Two small precision slides in a surgical robot's head have to be joined at a right angle, the second hanging below the first. Take the centre of the upper slide's downward face, 50 mm square, as datum. It has M3 threads 6 mm deep, 8 mm to either side and 20 mm to front and back. The lower slide's 50 mm square base stands upright and faces forward, on a plane 14 mm in front of the datum, its centre 9 mm to the right and 48 mm down. Its four M3 screws come from its own side, 40 mm apart in height and 16 mm across, and reach 4.5 mm out of its back. It carries a needle drive that kicks with 5 N, 56 mm in front of that plane. The needle's tip, 186 mm below the datum, should move less than 20 µm. Make 20 a year.

What counts here is stiffness and a true right angle, so I mill the bracket from one block of 6061 and avoid a screwed corner. It is a flat top with a web hanging from it, both 8 mm thick and 38 mm wide.

The kick puts 5 N × 60 mm = 300 N mm into the web. Only the 15 mm between the top and the lower slide's edge bends freely, as the slide's base stiffens the rest. That gives 300 × 15 / (69,000 × 1,621) = 0.04 mrad, or about 7 µm at the tip, within the 20 allowed.

The inner corners are rounded, 4.5 mm in front and 6 mm behind. Screws for the upper slide go in from below, with heads sunk 4.5 mm; the front pair's seats cut into the rounding. The web has four M3 threads right through for the lower slide. Black anodising keeps stray light down near the cameras.

The part in CadQuery (millimetres):

```python
"""Stage bracket. The origin lies 58 mm straight above the brief's datum; X points right, Y to the back and Z up."""

import cadquery as cq

CLEAR = {2: 2.4, 2.5: 2.9, 3: 3.4, 4: 4.5, 5: 5.5, 6: 6.6, 8: 9, 10: 11}  # ISO 273, medium
COUNTERBORE = {3: 5.8, 4: 8, 6: 11, 8: 14.5}
PLATE_T = 12
FRAME_T = 8
STAGE = 50
STAGE_H = 19
STAGE_HOLES = (40, 16)
Z_STAGE = (9, -14, -106)
BRACKET_T = 8
FRAME_UNDER = -PLATE_T - FRAME_T
BRACKET_Z = FRAME_UNDER - 2 * STAGE_H

x, y, z = Z_STAGE
half, under = STAGE / 2, BRACKET_Z - BRACKET_T
hole_width, hole_depth = STAGE_HOLES

bracket = (
    cq.Workplane("YZ", origin=(-14, 0, 0))
    .polyline([
        (-half, BRACKET_Z),
        (half, BRACKET_Z),
        (half, under),
        (y + BRACKET_T, under),
        (y + BRACKET_T, z - half),
        (y, z - half),
        (y, under),
        (-half, under),
    ])
    .close()
    .extrude(38)
)
bracket = bracket.edges("|X").edges(cq.selectors.NearestToPointSelector((5, y + BRACKET_T, under))).fillet(6)
bracket = bracket.edges("|X").edges(cq.selectors.NearestToPointSelector((5, y, under))).fillet(4.5)

# Counterbored holes for the X stage's table, from below
table_holes = (
    cq.Workplane("XY", origin=(0, 0, under - 4))
    .rarray(hole_depth, hole_width, 2, 2)
    .circle(CLEAR[3] / 2)
    .extrude(BRACKET_T + 4)
)
counterbores = (
    cq.Workplane("XY", origin=(0, 0, under - 4))
    .rarray(hole_depth, hole_width, 2, 2)
    .circle(COUNTERBORE[3] / 2)
    .extrude(8.5)
)
bracket = bracket.cut(table_holes).cut(counterbores)

# Holes for the Z stage's base, from the front
base_holes = (
    cq.Workplane("XZ", origin=Z_STAGE)
    .rarray(hole_depth, hole_width, 2, 2)
    .circle(3 / 2)
    .extrude(-BRACKET_T)
)
result = bracket.cut(base_holes)
```
